The load wheel of a stacker truck needs a centre that runs on a fixed axle and carries up to 9 kN at walking pace, indoors; there are two on a truck, so 200 a year. Measured outward from the wheel's inner face, two sealed ball bearings of 35 × 72 × 17 mm sit at 4 to 21 mm and at 41 to 58 mm, with a spacer between their inner rings, and a locknut 52 mm across and 11 mm high bears on the outer one. A polyurethane tyre on a steel band, 70 mm wide, is pressed on with 0.2 mm of grip at 150 mm diameter; a fixed plate stands 4.6 mm inside the wheel, and the truck's side limit is 73 mm outward.

Because the axle stands still, the load travels round the outer rings, and a loose ring would creep and wear its seat. Both seats therefore need a press fit. The tyre's band squeezes the hub as it goes on, so I bore the seats to K7 and let the band close them to N7; bored to N7 at once, they would end too tight.

The hub is turned to 150 mm across and 70 mm wide from a solid slug of C45, sawn 75 mm long from 160 mm bar. The rim and the inner seat are cut in one chucking, and the outer seat is trued to that rim, so the tyre runs true.

A shoulder of 64 mm bore, 20 mm long, locates both outer rings and matches the spacer. The outer face is dished 12 mm deep, which sinks the 11 mm locknut below the wheel's face and leaves room for a spanner. The seats, the shoulder and the rim are masked when the hub is painted, as paint under the band would spoil its grip.

The model, in CadQuery:

```python
"""Wheel hub."""

import cadquery as cq

LEAD = 0.8  # lead-in chamfer of the bearing seats
WHEEL_W = 70
HUB_D = 150
HUB_GRIP = 0.01
WHEEL_BEARING = (35, 72, 17)
HUB_SEATS = (4, 41)
HUB_SHOULDER, HUB_FLOOR = [z + WHEEL_BEARING[2] for z in HUB_SEATS]


def turned(profile):
    """Revolves a half section of (radius, z) about Z."""
    return cq.Workplane("XZ").polyline(profile).close().revolve(360, (0, 0, 0), (0, 1, 0))


HUB_BORE, HUB_STEP = (WHEEL_BEARING[1] - HUB_GRIP) / 2, 32
HUB = [(HUB_BORE + LEAD, 0), (HUB_D / 2 - 1, 0), (HUB_D / 2, 1), (HUB_D / 2, WHEEL_W), (66, WHEEL_W), (58, HUB_FLOOR), (HUB_BORE + LEAD, HUB_FLOOR), (HUB_BORE, HUB_FLOOR - LEAD),
       (HUB_BORE, HUB_SEATS[1]), (HUB_STEP, HUB_SEATS[1]), (HUB_STEP, HUB_SHOULDER), (HUB_BORE, HUB_SHOULDER), (HUB_BORE, LEAD)]

result = turned(HUB)
```
